- Radiates a small robot's video signal at 2.45 GHz.
- Lies on a 2 mm sheet of ABS, with a ground plate 45 mm square behind it.
- Datum: the centre of that plate.
- A plastic post, 2.8 mm across, passes through the centre of all layers.
- The housing's pocket is 48 × 47 mm and leaves 0.4 mm of depth for this part.
- A 50 ohm coax, 1.1 mm thick, arrives along the centre line from one edge. It lies in a notch of the ABS sheet, which has the same outline as this part. Its core is soldered to this part, its braid to the ground plate.
- No load beyond the solder joint; dry indoor air.
- 2,000 a year.

A patch resonates when it is half a wave long. At 2.45 GHz that is 61.2 mm in air and 61.2 / √2.8 = 36.6 mm in ABS. The field spreads about 1 mm past each end, so the plate is 35 mm square.

At its edge such a patch shows far more than 50 ohm. A notch on the centre line, 3 mm wide and 13 mm deep, moves the solder point inward. There the resistance falls to cos²(π × 13 / 35) = 0.15 of the edge value. A square patch on ABS has about 90 × 2.8² / (2.8 − 1) = 392 ohm at its edge, or some 300 after the losses in ABS and brass, so about 45 to 60 ohm remain where the coax needs 50. A notch only 11 mm deep would leave cos²(π × 11 / 35) = 0.30, or 90 to 120 ohm. The coax lies in the ABS sheet's notch too, so the sheet's designer is asked to make that one 13 mm deep as well. The match is to be tested in the closed housing.

The 3.2 mm hole for the post sits in the middle, where the voltage is zero, and hardly disturbs it. Brass solders easily. At 0.3 mm it fits the pocket and stays flat, and a laser cuts it without a die.

The part in build123d (millimetres):

```python
"""Antenna patch. 2.4 GHz radiator.

The origin is over the ground plate's centre, in the face that lies on the ABS sheet, 2 mm in front of the plate. The coax comes from -Y.
"""

from build123d import *

PATCH_SIZE, PATCH_T, PATCH_R, PATCH_HOLE = 35, 0.3, 1, 3.2  # half a wave at 2.45 GHz in ABS
FEED_W = 3
FEED_DEPTH = 13  # leaves about 50 ohm; the ABS sheet's notch must be as deep


def outline(corners, inset=0.0, plane=Plane.XY):
    """A counter-clockwise polygon of (u, v, corner radius), drawn smaller by inset."""
    moved = []
    for before, here, after in zip(corners[-1:] + corners[:-1], corners, corners[1:] + corners[:1]):
        a, b = (Vector(*here[:2]) - Vector(*before[:2])).normalized(), (Vector(*after[:2]) - Vector(*here[:2])).normalized()
        inward = Vector(-a.Y - b.Y, a.X + b.X) / (1 + a.dot(b))
        convex = 1 if a.cross(b).Z > 0 else -1
        moved.append((Vector(*here[:2]) + inward * inset, max(here[2] - convex * inset, 0.3) if here[2] else 0))
    with BuildSketch(plane) as sketch:
        Polygon(*[at for at, _ in moved], align=None)
        for at, radius in moved:
            if radius:
                fillet(sketch.vertices().sort_by_distance(at)[0], radius)
    return sketch.sketch


def rectangle(x0, x1, y0, y1, r=0):
    return [(x0, y0, r), (x1, y0, r), (x1, y1, r), (x0, y1, r)]


def square(size):
    return rectangle(-size / 2, size / 2, -size / 2, size / 2, PATCH_R)


FEED_Y = FEED_DEPTH - PATCH_SIZE / 2
PATCH_PLAN = [square(PATCH_SIZE)[0], *[(side * FEED_W / 2, y, 0) for side, y in ((-1, -PATCH_SIZE / 2), (-1, FEED_Y), (1, FEED_Y), (1, -PATCH_SIZE / 2))], *square(PATCH_SIZE)[1:]]
plan = PATCH_PLAN
thickness = PATCH_T

with BuildPart() as layer:
    extrude(outline(plan), thickness, dir=(0, 0, 1))
    Hole(PATCH_HOLE / 2)

result = layer.part
```
